Design the body of a toy drum that a tin robot carries on its belly. A cymbal stands on top of it. Angles run round the drum's axis from the line where it touches the belly, anticlockwise as seen from the robot's left.

- The axis lies across the robot, 11.75 mm from the flat belly.
- Two belly tabs, each 5 mm wide and 0.25 mm thick, stand square out of the belly 3.5 mm above and below the contact line, at mid width. They must be reached from inside and folded over.
- A cymbal post with a 2.22 mm shank passes out through the wall at 106.5 degrees, at mid width. It is put in from inside and is 14 mm long. Its 3.6 mm head stays inside, and a 4 mm collar is pressed onto it against the wall's outside.
- A separate lid, 0.25 mm thick, closes the left side after that and must be held on.
- The drum may be up to 10 mm wide.
- A finger may push the post's top with 5 N, 24.6 mm from the axis.
- Indoors; 50,000 a year.

Post and belly tabs are both fitted from inside, so the drum has to be a cup that stays open on the left until they are in. I draw it from 0.25 mm DC01 steel, 23.5 mm across to touch the belly and 8.8 mm wide. The closed edge has a 1.2 mm radius for the draw.

The blank is about 39 mm across, a draw ratio of 1.7, which soft sheet takes well.

Two slots of 5.3 × 0.5 mm take the belly tabs with a little play. The post's hole is 2.4 mm, so the shank passes freely and is held by what clamps the wall from both sides. Three tabs, 2 mm wide, rise from the open rim to fold over the lid, so the lid needs no fastener.

The thin wall's hold on the post under a 5 N push is to be tested.

The model, in CadQuery:

```python
"""Drum shell."""

from math import atan2, degrees
import cadquery as cq

TIN = 0.25
TAB_W, TAB_LEG, TAB_TIP = 2.0, 1.3, 0.5
SLOT_PLAY = 0.3
PLAY = 0.1
CHEST = (-16.2, -5.0)
BELLY = (-19.8, -20.0)
DRUM_D, DRUM_W, DRUM_R = 23.5, 8.8, 1.2
DRUM_TABS = (-5.0, 110.0, 262.0)  # clockwise from straight ahead of the robot, seen from its left: 198.5, 83.5 and 291.5 degrees from the contact line as the brief counts
MOUNT_W = 5.0
MOUNT_SPREAD = 3.5
COLLAR_BORE = 2.2
POST_LEAN = 3.0


def bearing(a, b):
    return degrees(atan2(b[1] - a[1], b[0] - a[0]))


def tab(wall, rim, t=TIN, width=TAB_W):
    """A tab that rises from the rim, flush with the wall, and is folded inward over a sheet on the rim."""
    r = t / 2
    under, top = rim + TIN, rim + TIN + t
    tip = wall - 1.5 * t - TAB_LEG
    return (
        cq.Workplane("XZ")
        .moveTo(tip, top)
        .lineTo(wall - r - t, top)
        .tangentArcPoint((wall, top - r - t), relative=False)
        .lineTo(wall, rim - t)
        .lineTo(wall - t, rim - t)
        .lineTo(wall - t, under - r)
        .tangentArcPoint((wall - t - r, under), relative=False)
        .lineTo(tip, under)
        .close()
        .extrude(width / 2, both=True)
        .edges("<X")
        .edges("|Z")
        .fillet(TAB_TIP)
    )


BELLY_SLOPE = 90 - bearing(BELLY, CHEST)

drum = (
    cq.Workplane("XY", origin=(0, 0, -DRUM_W / 2))
    .circle(DRUM_D / 2)
    .extrude(DRUM_W)
    .faces("<Z")
    .edges()
    .fillet(DRUM_R)
    .faces(">Z")
    .shell(-TIN)
)

# hole for the post
post_hole = (
    cq.Workplane("YZ")
    .workplane(offset=DRUM_D / 2 - 4 * TIN)
    .circle((COLLAR_BORE + 2 * PLAY) / 2)
    .extrude(8 * TIN)
    .rotate((0, 0, 0), (0, 0, 1), 90 + POST_LEAN + BELLY_SLOPE)
)
drum = drum.cut(post_hole)

# slots for the tabs of the belly
mount_slots = (
    cq.Workplane("YZ")
    .workplane(offset=DRUM_D / 2 - 5 * TIN)
    .pushPoints([(-MOUNT_SPREAD, 0), (MOUNT_SPREAD, 0)])
    .rect(2 * TIN, MOUNT_W + SLOT_PLAY)
    .extrude(5 * TIN)
)
drum = drum.cut(mount_slots)

for angle in DRUM_TABS:
    drum = drum.union(
        tab(DRUM_D / 2, DRUM_W / 2).rotate((0, 0, 0), (0, 0, 1), 180 + BELLY_SLOPE - angle)
    )

result = drum
```
